At the inner end of a removable left wing, this part holds everything that meets the body, whose face is at y = 259.2 mm (x aft, y outward to the left, z up from the chord plane). An 8 mm joiner tube at (x 38, z 2) carries 21 N of lift and 3.0 N m of bending at the seam, shared with a rib at y = 365, and a 3 mm pin at (84, -1) takes 1.2 N m of twist; a plug 10 × 4.5 × 8 mm sits at (63, 1.8). From the body a lever 26 mm wide lies over x = 9 and drops a hook, 16 mm wide and 4 thick, to z = 6.5 at y = 267, and a sprung catch must slide 3 mm outward on a 2 mm rod at z = 7.2, y = 276 to 300. The skins are 12.4 mm above and 4.9 below; people may hang the aircraft, 28 N, from the wing; 150 a year.

Bores, plug window and latch pockets must keep their places to one another, or the wing will not slide home. One printed ASA piece does that without tooling.

A 2 mm end wall closes the wing, and blocks grow from it only where something is held. The joiner's bore is 8.15 mm with a small lead-in, and its block runs to y = 294. Taken at the middle of this bore and at the rib, 88 mm apart, the load puts about 30 N on the rib and only 9 N here. The pin is 46 mm behind the joiner, so 1.2 N m becomes 26 N, over nearly 12 mm of bore.

The hook drops into a slot 16.6 mm wide and bears on the material inboard of it, over at least 3.8 mm of depth even if its tip is bevelled by 1 mm. Hanging from it, 28 N gives 0.5 MPa. Outboard of the slot are the catch's pocket, whose ends limit its 3 mm of travel, and a groove for its spring.

CAD program (FreeCAD, mm):

```python
"""Left wing root. Here y runs to the right, so the part lies at negative y: the brief's y = 260 is -260 in the result."""

import math
import FreeCAD as App
import Part
from FreeCAD import Vector

HALF_SPAN = 600
SEAM_Y = 260  # where the outer wings come off
BOND, WING_BOND = 0.15, 0.19  # glue lines on the skin
WING = [(260, -40, 160, 12.4, 4.9), (370, 18.5, 178.5, 9.8, 3.9), (480, 77, 197, 7.1, 2.8), (565, 122, 211.5, 5, 2), (580, 131, 214, 4.6, 1.8),
        (590, 140, 215.5, 3.8, 1.5), (596, 151, 216.5, 2.3, 1), (HALF_SPAN, 166, 217.5, 0.3, 0.2)]
REFLEX_FROM = 0.3  # share of the chord; the reflex gives a nose-up moment of 0.02, so that the wing trims with its elevons near neutral


def curve(rows, t):
    """The row at t, on smooth curves through the rows that never overshoot them."""
    t = min(max(t, rows[0][0]), rows[-1][0])
    k = min(sum(r[0] <= t for r in rows), len(rows) - 1) - 1
    h = rows[k + 1][0] - rows[k][0]
    s, out = (t - rows[k][0]) / h, []
    for i in range(1, len(rows[0])):
        a, b, c = ((rows[j + 1][i] - rows[j][i]) / (rows[j + 1][0] - rows[j][0]) for j in (max(k - 1, 0), k, min(k + 1, len(rows) - 2)))
        p, q = (2 * u * v / (u + v) if u * v > 0 else 0 for u, v in ((a, b), (b, c)))
        out.append((1 + 2 * s) * (1 - s) ** 2 * rows[k][i] + s * (1 - s) ** 2 * h * p + s * s * (3 - 2 * s) * rows[k + 1][i] + s * s * (s - 1) * h * q)
    return out


def aerofoil(u, height, depth, side):
    """How far a skin lies from the chord at share u of it: round nose, crest at 29%. Aft of that both skins sink, and the camber line turns up into the trailing edge."""
    reflex = height * (max(u - REFLEX_FROM, 0) / (1 - REFLEX_FROM)) ** 2
    return math.sqrt(u) * (1 - u) ** 1.25 / 0.351 * (height - reflex if side > 0 else depth + reflex)


def wing_point(u, y, side):
    """The inside of the outer wing's upper (side 1) or lower (-1) skin, at share u of the chord; z = 0 is the chord plane."""
    lead, trail, *heights = curve(WING, abs(y))
    return Vector(lead + u * (trail - lead), y, side * (BOND / 2 + aerofoil(u, *heights, side)))


def skin_point(u, y, side, out):
    """The point that lies so far outside the inside of the skin, in the same section."""
    p = wing_point(u, y, side)
    at = min(max(y, SEAM_Y + 0.5), HALF_SPAN - 0.5)
    along = (wing_point(min(u + 1e-6, 1), at, side) - wing_point(max(u - 1e-6, 0), at, side)).normalize()
    normal = along.cross(wing_point(u, at + 0.4, side) - wing_point(u, at - 0.4, side)).normalize() * side
    return p + Vector(normal.x, 0, normal.z) * (out / (normal.x ** 2 + normal.z ** 2))


def slab(x0, x1, y0, y1, z0=-40, z1=250):
    return Part.makeBox(x1 - x0, y1 - y0, z1 - z0, Vector(x0, y0, z0))


WING_START = SEAM_Y + 0.2
LATCH_X = 9
LATCH_WIDTH = 26
LATCH_SPLIT = 278
LATCH_TO = 293
CABLE_X = 63
HINGE_AT = (129.5, 262, -0.6)

SPAR_X = 38
SPAR_H = 2
REAR_TUBE_X = 84
REAR_TUBE_H = -1
END_WALL = 2
JOINER_D = 8
WING_PIN_D, WING_PIN_FROM, WING_PIN_LONG = 3, 248, 24
LATCH_PIN_D = 2
LATCH_FLOOR = 11.3
LATCH_NECK = 16
HOOK_AT, HOOK_THICK, HOOK_LOW = 267, 4, 6.5
CATCH_BODY, CATCH_TRAVEL, CATCH_PIN_H, CATCH_LOW = (280.8, 287), 3, 7.2, 5
CATCH_PIN_FROM = 276
CATCH_PIN_LONG = 24
CATCH_SPRING = dict(wire=0.35, outer=3.4, active_coils=9, free_length=12, fitted_length=9)  # 1.5 N shut, 3.1 N open
ROOT_PLUG_H, ROOT_PLUG = 1.8, (10, 4.5, 8)


def spline(points):
    s = Part.BSplineCurve()
    s.interpolate(Points=points, Parameters=[float(k) for k in range(len(points))])
    return s.toShape()


def wing_block(ys, first, last, out):
    """What lies between the two skins, from share first to share last of the chord."""
    shares = [first + (last - first) * (k / 10) ** (1.7 if first < 0.3 else 1) for k in range(11)]
    sections = []
    for y in ys:
        a, b = ([skin_point(u, y, side, out) for u in shares] for side in (1, -1))
        sections.append(Part.Wire([spline(a), Part.LineSegment(a[-1], b[-1]).toShape(), spline(b), Part.LineSegment(b[0], a[0]).toShape()]))
    return Part.makeLoft(sections, True, len(ys) == 2)


def along_span(x, h, d, y0, y1):
    return Part.makeCylinder(d / 2, y1 - y0, Vector(x, y0, h), Vector(0, 1, 0))


def latch_slab(wide, y0, y1, z0, z1=30):
    return slab(LATCH_X - wide / 2, LATCH_X + wide / 2, y0, y1, z0, z1)


def lead_in(x, h, d, y, way):
    return Part.makeCone(d / 2 + 0.5, d / 2, 0.5, Vector(x, y, h), Vector(0, way, 0))


def plug_window(y):
    return slab(CABLE_X - ROOT_PLUG[0] / 2 - 0.1, CABLE_X + ROOT_PLUG[0] / 2 + 0.1, y - 9, y + 9, ROOT_PLUG_H - ROOT_PLUG[1] / 2 - 0.1, ROOT_PLUG_H + ROOT_PLUG[1] / 2 + 0.1)


def make_right_wing_root():
    back = CATCH_PIN_FROM + CATCH_PIN_LONG
    root = slab(-60, HINGE_AT[0] - 1.5, WING_START, WING_START + END_WALL).multiFuse([
        latch_slab(LATCH_WIDTH + 4, WING_START, back, 3),
        slab(SPAR_X - 5.8, SPAR_X + 5.8, WING_START, back - 6, SPAR_H - 5.8),
        slab(SPAR_X - 3, SPAR_X + 1, WING_START, back - 16),
        slab(REAR_TUBE_X - 3.5, REAR_TUBE_X + 3.5, WING_START, WING_PIN_FROM + WING_PIN_LONG + 2),
    ]).removeSplitter()
    root = root.common(wing_block((SEAM_Y, 340), 0.02, 0.93, -WING_BOND))
    for tool in [
        along_span(SPAR_X, SPAR_H, JOINER_D + 0.15, 250, 320),
        along_span(REAR_TUBE_X, REAR_TUBE_H, WING_PIN_D + 0.1, 250, WING_PIN_FROM + WING_PIN_LONG),
        plug_window(WING_START),
        lead_in(SPAR_X, SPAR_H, JOINER_D + 0.15, WING_START, 1),
        latch_slab(LATCH_WIDTH + 0.6, 250, LATCH_TO + 0.6, LATCH_FLOOR),
        latch_slab(LATCH_NECK + 0.6, HOOK_AT - 0.05, HOOK_AT + HOOK_THICK + 0.7, HOOK_LOW - 0.5),
        latch_slab(LATCH_NECK + 0.6, LATCH_SPLIT - 3.6, CATCH_BODY[0] + 1, 9.1),
        latch_slab(LATCH_NECK + 0.6, CATCH_BODY[0], CATCH_BODY[1] + CATCH_TRAVEL, CATCH_LOW - 0.3),
        latch_slab(CATCH_SPRING["outer"] + 0.6, CATCH_BODY[1], CATCH_BODY[1] + CATCH_SPRING["fitted_length"], CATCH_LOW + 0.2),
        along_span(LATCH_X, CATCH_PIN_H, LATCH_PIN_D + 0.1, CATCH_PIN_FROM, back + 1),
    ]:
        root = root.cut(tool)
    return root.removeSplitter()


part = make_right_wing_root()

result = part.mirror(Vector(0, 0, 0), Vector(0, 1, 0))
Part.show(result)
```
